An ultrasonic range sensor looks ahead from a plastic hood on a garden machine. It needs a mount that seals it, and that keeps its ringing out of the hood.

- Datum: the centre of the hood's flat face, with z outward along the sensor's axis, in mm.
- The hood's wall is about 3 thick. Its hole is 17.4 across and widens outward by 0.6° a side. The hole's axis is level: it leans 6° down from the sensor's, and crosses it 1.5 behind the face. There is free depth to 4.6 behind the face.
- The sensor has a head 14 across and 2.5 long, then a body 12.5 across. Its front should stand at z 1.
- It must go in and come out by hand, with no other fixing.
- Sun, rain and hosing, season after season.
- 50,000 a year.

Only a soft part can seal, hold and damp at once, so this is a silicone sleeve, pressed round a core pin. Silicone also keeps its grip through years of sun and frost.

The plug that sits in the hood is 0.3 mm larger than the hole and follows its widening. Its outside leans 6 degrees from its bore, which takes up the angle between hole and sensor; a straight sleeve would point the sensor wrong or leave a gap on one side. So the sleeve fits only one way round, and without a mark nothing on it would show which: turned half round it is 12 degrees out, and the sensor looks too low or the seal loses its squeeze on one side. The flange's front therefore has a dimple 1.5 mm across and 0.5 mm deep, which goes to the top of the hood.

The bore is stepped: 13.7 mm for the head and 12.2 mm for the body, 0.3 mm under the sensor in both places. The head rests on the step at 1.5 mm below the face, which puts its front at z 1. A flange 21 mm across and 1.4 mm thick lies on the hood, covers the hole's edge and stands 0.4 mm proud of the sensor.

The model, in build123d:

```python
"""Front eye sleeve. Its outside leans toward x, which points down in the hood."""

import math
from build123d import *

WALL = 3
EYES = [((0, 48, 199), -90, 28), ((110, 185, 208), -20, 60), ((-110, 185, 208), -160, 60)]  # place, bearing, length of the hood
EYE_TILT = 6
EYE_HOLE_D = 17.2
EYE_SEAT = 4.6
EYE_D = 14
EYE_HEAD = 2.5


def rise(degrees):
    return math.tan(math.radians(degrees))


def outline(corners, inset=0.0, z=0.0):
    """A closed wire through corners (x, y) or (x, y, radius), moved inward by inset."""
    points = [Vector(c[0], c[1], z) for c in corners]
    hand = math.copysign(1, sum(a.X * b.Y - b.X * a.Y for a, b in zip(points, points[1:] + points[:1])))
    bends = []
    for k, (point, corner) in enumerate(zip(points, corners)):
        come, go = (point - points[k - 1]).normalized(), (points[(k + 1) % len(points)] - point).normalized()
        turn = math.atan2(come.cross(go).Z, come.dot(go)) * hand
        inward = Vector(0, 0, hand).cross(come + go).normalized()
        point += inward * (inset / math.cos(turn / 2))
        r = max(corner[2] - math.copysign(1, turn) * inset, 0.3) if len(corner) > 2 and corner[2] else 0
        back = r * abs(math.tan(turn / 2))
        bends.append((point - come * back, point + inward * math.copysign(r / math.cos(turn / 2) - r, turn), point + go * back))
    edges = []
    for (start, middle, end), following in zip(bends, bends[1:] + bends[:1]):
        if (end - start).length > 1e-6:
            edges.append(Edge.make_three_point_arc(start, middle, end))
        edges.append(Edge.make_line(end, following[0]))
    return Wire(edges)


def post(x, y, root, tip, d, draft=1.0):
    """An upright boss or core pin, d across at its tip and thicker at its root."""
    seat = Plane((x, y, root), x_dir=(1, 0, 0), z_dir=(0, 0, tip - root))
    if not draft:
        return Solid.make_cylinder(d / 2, abs(tip - root), seat)
    return Solid.make_cone(d / 2 + abs(tip - root) * rise(draft), d / 2, abs(tip - root), seat)


def drilled(x, y, top, bottom, d):
    return post(x, y, top, bottom, d, 0)


def turned(profile):
    """A section (radius, z) or (radius, z, fillet) revolved about z."""
    return Solid.revolve(Plane.XZ * Face(outline(profile)), 360, Axis.Z)


def cut(*shapes):
    add(list(shapes), mode=Mode.SUBTRACT)


def facing(origin, way):
    """A place whose z points the given way."""
    return Location(Plane(origin, z_dir=way))


def eye_plane(place, bearing):
    turn, tilt = math.radians(bearing), math.radians(EYE_TILT)
    way = Vector(math.cos(turn) * math.cos(tilt), math.sin(turn) * math.cos(tilt), math.sin(tilt))
    return Plane(place, x_dir=(-math.sin(turn), math.cos(turn), 0), z_dir=way)


def eye_way(bearing):
    """The machine's axis that lies nearest to an eye's; the slide that forms its hole draws that way."""
    turn = math.radians(90 * round(bearing / 90))
    return Vector(round(math.cos(turn)), round(math.sin(turn)), 0)


def eye_hole(way, d, depth, reach):
    """A hole through the hood's face, in the eye's own place, along a way that leans from its axis."""
    return facing((0, 0, -WALL / 2), way) * post(0, 0, reach, -10, d, 0.6) - drilled(0, 0, -depth, -40, 60)


def eye_bore(reach=2):
    """The sleeve's bore, drawn free: it is stretched over the sensor, whose head rests on its step."""
    return drilled(0, 0, reach, 1 - EYE_HEAD, EYE_D - 0.3) + drilled(0, 0, 0, 0.2 - EYE_SEAT, EYE_D - 1.8)


k = 0

place, bearing, _ = EYES[k]
lean = math.radians(eye_way(bearing).get_angle(eye_plane(place, bearing).z_dir))
with BuildPart() as sleeve:
    add(eye_hole((math.sin(lean), 0, math.cos(lean)), EYE_HOLE_D + 0.3, EYE_SEAT - 0.2, 10) - drilled(0, 0, 0, 20, 60))
    add(turned([(0, 0), (10.5, 0), (10.5, 1.4, 0.9), (0, 1.4)]))
    cut(eye_bore())
    cut(drilled(-8.2, 0, 2, 0.9, 1.5))  # the dimple in the flange's front, which goes to the top of the hood

result = sleeve.part
```
